- One plate for two places in a small tracked robot: a level deck, and an upright panel that carries the controller.
- Datum: the plate's centre, x across and y along.
- As deck: M4 screws to a cross beam at (±40, 32); the beam supports it from y = 28. A sensor head bolts on at (−8, −32) and (16, −32). It weighs under 0.5 N and sits at y = −52.
- The deck's underside is level with the tops of two rails, 96 mm apart inside, and 1.5 mm motor wires must rise between it and each rail.
- As panel: M4 screws to a beam at (±40, ±8), controller standoffs at (±24, ±32), battery plate screws at (±40, ±32).
- Schools add their own parts on an 8 mm grid with M4 screws.
- 4,000 a year, indoors.

All the fixing points fall on one 8 mm grid, so a fully perforated plate covers both uses and leaves room for the schools' parts. Eleven columns and nine rows give 88 × 72 mm. Between the rails that leaves 4 mm a side for the wires.

As a deck it hangs forward from two screws. The head's moment at the beam's edge is 0.5 × 80 = 40 N mm. Across a row of holes 41.8 mm of metal remains, so the stress is 40 / 27.9 = 1.4 MPa. Thickness is therefore a matter of handling, and 2 mm sheet will do.

The holes are 4.2 mm for M4, and all 99 lie on the grid. Six holes off it, each replacing two, would serve no fixing point and cost the schools twelve of the 99 places. Laser cutting suits the 99 holes, with no punch tool to buy. The plate is 6061, tumbled and anodised black, with 2 mm corners.

The part in CadQuery (millimetres):

```python
"""Grid plate."""

import cadquery as cq

GRID = 8
HOLE = 4.2
SHEET = 2
CORNER = 2
PLATE_COLUMNS, PLATE_ROWS = 11, 9
PLATE_W, PLATE_H = PLATE_COLUMNS * GRID, PLATE_ROWS * GRID

result = (
    cq.Workplane("XY")
    .box(PLATE_W, PLATE_H, SHEET, centered=(True, True, False))
    .edges("|Z")
    .fillet(CORNER)
    .faces(">Z")
    .workplane(origin=(0, 0, SHEET))
    .rarray(GRID, GRID, PLATE_COLUMNS, PLATE_ROWS)
    .hole(HOLE)
)
```
